Please design the front wall of a desktop charging box. It closes the box, and its upper part stops phones that lean back on the lid from sliding forward.

Heights count from the box's underside, x from its middle. The floor's edge comes up to 3 mm. The side walls are 6 mm thick, with outer faces 250 mm apart and tops at 57 mm. Their front ends are rebated 2 mm deep on the inside, over 6 mm of length, so that a wall 242 mm long fits between them. Above 57 mm the front should run the full width, over the side walls' ends. The box's corners have a 4 mm radius. Two partitions, 6 mm thick with tops at 48 mm, meet the inside at x = ±70 and reach 1.8 mm past its face. The lid's top lies at 63 mm.

Phones are up to 12 mm thick; hide no more than 15 mm of their screens. Hands rest on the top edge. We need 20,000 a year.

One board does both jobs, so there is no joint between wall and lip. It is laminated bamboo, 6 mm thick to fill the side walls' rebates, and cut on a CNC router.

Up to 57 mm the wall is 242 mm long. Above that it widens to 250 mm, and its ends lap over the side walls. The top is at 75 mm, so the lip stands 12 mm above the lid: as high as the thickest phone is thick, and within the 15 mm allowed.

A router leaves a radius in the corner under each lip end, where the side wall's square top must go. A 1.5 mm radius overcut clears it.

On the inside, two grooves 6.2 mm wide and 2 mm deep take the partitions, with 0.2 mm left at the bottom for glue. Their round ends lie above the partitions' square tops. The lip's upper corners have a 3 mm radius and its free edges 1 mm, as hands rest there.

The part in FreeCAD (millimetres):

```python
"""Front wall. It lies between the side walls, and the ends of its lip lap over them."""

from math import cos, radians
import FreeCAD as App
import Part
from FreeCAD import Vector

BOARD = 6  # sanded to thickness within 0.1
EASE = 1  # radius on the lip's free edges
PLAY = 0.2  # of the partitions in their grooves
HOUSING = 2  # depth of grooves and corner rebates
RELIEF_R = 1.5  # overcut in the corner under each end of the lip, so that the side wall goes in
WIDTH = 250
CORNER_R = 4
BAND = 3  # the floor's edge that shows under the walls
WALL_TOP, LIP_TOP, LIP_R = 57, 75, 3
PARTITION_X, PARTITION_TOP = 70, 48
INSIDE_W = WIDTH - 2 * BOARD
END_WALL_L, RELIEF_OFF = INSIDE_W + 2 * HOUSING, RELIEF_R * cos(radians(45))
RELIEF_AT = Vector(END_WALL_L / 2 + RELIEF_OFF, -BOARD, WALL_TOP - RELIEF_OFF)


def eased_board(board, above):
    """An upright board about y = 0. Its free edges, above a height, are rounded."""
    edges = [
        e
        for e in board.Edges
        if abs(abs(e.CenterOfMass.y) - BOARD / 2) < 1e-4 and e.CenterOfMass.z > above
    ]
    return board.makeFillet(EASE, edges)


def partition_grooves():
    r = (BOARD + PLAY) / 2
    y = BOARD / 2
    grooves = []
    for x in (-PARTITION_X, PARTITION_X):
        left, right = Vector(x - r, y, PARTITION_TOP), Vector(x + r, y, PARTITION_TOP)
        end = Part.Arc(right, Vector(x, y, PARTITION_TOP + r), left).toShape()
        sides = Part.makePolygon([left, Vector(x - r, y, 0), Vector(x + r, y, 0), right])
        profile = Part.Face(Part.Wire([end] + sides.Edges))
        grooves.append(profile.extrude(Vector(0, -HOUSING, 0)))
    return grooves


def box_wall(board, side, housings):
    """Rounds the box's corners, `side` apart, on the outside (toward -y), and cuts the housings on the inside."""
    box = Part.makeBox(side, side, LIP_TOP, Vector(-side / 2, -BOARD / 2, 0))
    upright = [e for e in box.Edges if e.BoundBox.ZLength > LIP_TOP / 2]
    return board.common(box.makeFillet(CORNER_R, upright)).cut(housings)


def lip():
    box = Part.makeBox(
        WIDTH, BOARD, LIP_TOP - WALL_TOP, Vector(-WIDTH / 2, -BOARD / 2, WALL_TOP)
    )
    ends = [
        e
        for e in box.Edges
        if abs(e.CenterOfMass.z - LIP_TOP) < 1e-4 and abs(e.CenterOfMass.x) > WIDTH / 4
    ]
    return box.makeFillet(LIP_R, ends)


def front_board():
    board = Part.makeBox(
        END_WALL_L, BOARD, WALL_TOP - BAND, Vector(-END_WALL_L / 2, -BOARD / 2, BAND)
    )
    return lip().fuse(board).removeSplitter()


relief = Part.makeCylinder(RELIEF_R, 2 * BOARD, RELIEF_AT, Vector(0, 1, 0))
reliefs = [relief, relief.mirror(Vector(0, 0, 0), Vector(1, 0, 0))]
wall = box_wall(eased_board(front_board(), WALL_TOP + EASE), WIDTH, partition_grooves())

result = wall.cut(reliefs).removeSplitter()
Part.show(result)
```
